Two arms in each wafer grinder, 120 a year, carry wafers by suction between stations that lie 350 mm from a turning post. At the post's axis the arm sits on a 25 mm end face with M4 threads on a 17.5 mm circle and a 7 mm hose elbow rising from its middle; 350 mm out hangs a suction pad that weighs about 0.8 kg with its wafer, guided by three 5 mm shoulder screws on a 28 mm circle, with another 7 mm elbow in its centre and round it a 12 mm spring, 12 mm long when fitted. The pad must be able to rise 4 mm as it meets a wafer, and water mist reaches the arm.

A light, flat bar is enough, milled from 6061-T6, which withstands the mist uncoated. It is 42 mm wide with round ends and 12 mm thick. The pad's 8 N bend it by 8 × 350³ / (3 × 69,000 × 6048) = 0.27 mm, which the pad's 4 mm of float absorbs many times over.

The thickness also suits bought parts: 12 mm of arm and 4 mm of float make up a stock 16 mm shoulder. The shoulders slide in 5.2 mm holes.

A 13 mm pocket in the underside, 8 mm deep, houses the spring; with the 4 mm gap below, that gives its fitted 12 mm. Both elbows pass through 7.5 mm holes, so the pad's elbow can rise with it.

At the post, three M4 heads are sunk 5 mm, below the top face.

CAD program (CadQuery, mm):

```python
"""Swing arm. The post's axis is x = y = 0; heights count from the floor, so the post's end face is z = 951."""

import cadquery as cq

CLEAR = {2: 2.4, 3: 3.4, 4: 4.5, 5: 5.5, 6: 6.6, 8: 9, 10: 11, 12: 13.5, 16: 17.5}
COUNTERBORE = {2: 4.4, 3: 6, 4: 8, 5: 10, 6: 11, 8: 15, 10: 18, 12: 20, 16: 26}
ARM_R = 350
ARM_Z = (951, 963)
ARM_W = 42
PAD_FLOAT = 4
PAD_SPRING = (0.8, 12, 12, 18)
SHOULDER_D = 5
PAD_TOP = ARM_Z[0] - PAD_FLOAT

arm = (
    cq.Workplane("XY", origin=(ARM_R / 2, 0, ARM_Z[0]))
    .slot2D(ARM_R + ARM_W, ARM_W)
    .extrude(ARM_Z[1] - ARM_Z[0])
)

# for the elbows in post and pad
arm = (
    arm.copyWorkplane(cq.Workplane("XY", origin=(0, 0, ARM_Z[1])))
    .pushPoints([(0, 0), (ARM_R, 0)])
    .hole(7.5)
)

# the pad's spring
arm = (
    arm.copyWorkplane(cq.Workplane("XY", origin=(ARM_R, 0, ARM_Z[0])))
    .circle((PAD_SPRING[1] + 1) / 2)
    .cutBlind(PAD_TOP + PAD_SPRING[2] - ARM_Z[0])
)

# the pad hangs on shoulder screws
arm = (
    arm.copyWorkplane(cq.Workplane("XY", origin=(ARM_R, 0, ARM_Z[1])))
    .polarArray(28 / 2, 0, 360, 3)
    .hole(SHOULDER_D + 0.2)
)

# screws into the post
arm = (
    arm.copyWorkplane(cq.Workplane("XY", origin=(0, 0, ARM_Z[1])))
    .polarArray(17.5 / 2, 0, 360, 3)
    .cboreHole(CLEAR[4], COUNTERBORE[4], 5)
)

result = arm
```
